The outer face of a duct robot's drive wheel needs a cover that also keeps a loose cross pin in place. Taking the wheel's outer face as zero and outward as positive, the wheel has a recess 64 mm in diameter and 6 deep. In its middle sits a hub 30 across; the pin, 3 × 30 mm, passes through hub and axle at +2, and the axle ends at +7.5. Four M2.5 cap screws with 4.5 mm heads stand at radius 41 and also clamp a belt guide of 79.3 bore, whose ledges are 1.5 high. The cover rubs along duct walls and catches on seams, and may stand out 12 mm at most. Yearly quantity: 120.

The pin is 30 long and slides freely, so the disc's 30.8 bore is what holds it: it can move 0.4 either way and no further. The bore is straight from -5.5 to +5.2, well past the pin on both sides, and then flares to 37.2 at the face.

The disc is turned from 6061 bar. A spigot of 63.9, 5.5 long, centres it in the wheel and stops 0.5 short of the recess's floor, so it seats on the rim only. Its face is level with the axle's end at +7.5, and the outside slopes from 79.2 down to 69.2 so that it slides off seams.

Four milled ledges, 1.5 high, meet those of the belt guide, and each screw head overlaps the disc by 0.85. The body is left solid. That saves hollowing it from behind but makes it about 0.11 kg.

The part in build123d (millimetres):

```python
"""Wheel disc."""

import math
from build123d import *

COUNTERBORE = {2.5: 5.2, 3: 6, 4: 7.6}
SLIP = 0.05
LEAD_IN = 0.4
TRACK_Y = 65  # middle of each belt
HUB_Y = 67.5
DISC_FACE_Y = 86
WHEEL_W = 27
WHEEL_Y = TRACK_Y - WHEEL_W / 2
WEB_T = 5
DISC_SEAT_R = 32
OUTER_FLANGE_T = 3
RIM_SCREW_R = 41
RIM_SCREW_ANGLE = 51
RIM_SCREW_SEAT = 1.5
DISC_R, DISC_FACE_R, DISC_HOLE_R, DISC_MOUTH_R, DISC_MOUTH_H = 39.6, 34.6, 15.4, 18.6, 2.3
DOWN = (Align.CENTER, Align.CENTER, Align.MAX)


def polar(radius, degrees):
    return radius * math.cos(math.radians(degrees)), radius * math.sin(math.radians(degrees))


def ring_of(radius, count, start):
    return [polar(radius, start + 360 * k / count) for k in range(count)]


def broken(corners):
    """The outline through corners (r, z); a third figure chamfers that corner."""
    points = []
    for k, (r, z, *edge) in enumerate(corners):
        for other in (corners[k - 1], corners[(k + 1) % len(corners)]) if edge else ():
            share = edge[0] / math.hypot(other[0] - r, other[1] - z)
            points.append((r + (other[0] - r) * share, z + (other[1] - z) * share))
        points += [] if edge else [(r, z)]
    return points


def half_section(corners):
    return Face(Wire.make_polygon([(r, 0, z) for r, z in broken(corners)]))


def drilled(d, depth):
    Cylinder(d / 2, depth, align=DOWN, mode=Mode.SUBTRACT)


WEB_AT = HUB_Y - WHEEL_Y
RIM_SCREWS = ring_of(RIM_SCREW_R, 4, RIM_SCREW_ANGLE)
DISC_BOSS_H = WHEEL_W - WEB_AT - WEB_T - 0.5
DISC_T = DISC_FACE_Y - WHEEL_Y - WHEEL_W
DISC_PROFILE = [(DISC_HOLE_R, -DISC_BOSS_H, LEAD_IN), (DISC_SEAT_R - SLIP, -DISC_BOSS_H, LEAD_IN), (DISC_SEAT_R - SLIP, 0), (DISC_R, 0, 0.3), (DISC_R, OUTER_FLANGE_T),
                (DISC_FACE_R, DISC_T), (DISC_MOUTH_R, DISC_T), (DISC_HOLE_R, DISC_T - DISC_MOUTH_H)]

with BuildPart() as disc:
    revolve(half_section(DISC_PROFILE), Axis.Z)
    with Locations([(x, y, DISC_T) for x, y in RIM_SCREWS]):  # the rim screws' heads clamp these ledges
        drilled(COUNTERBORE[2.5], DISC_T - RIM_SCREW_SEAT)

result = disc.part
```
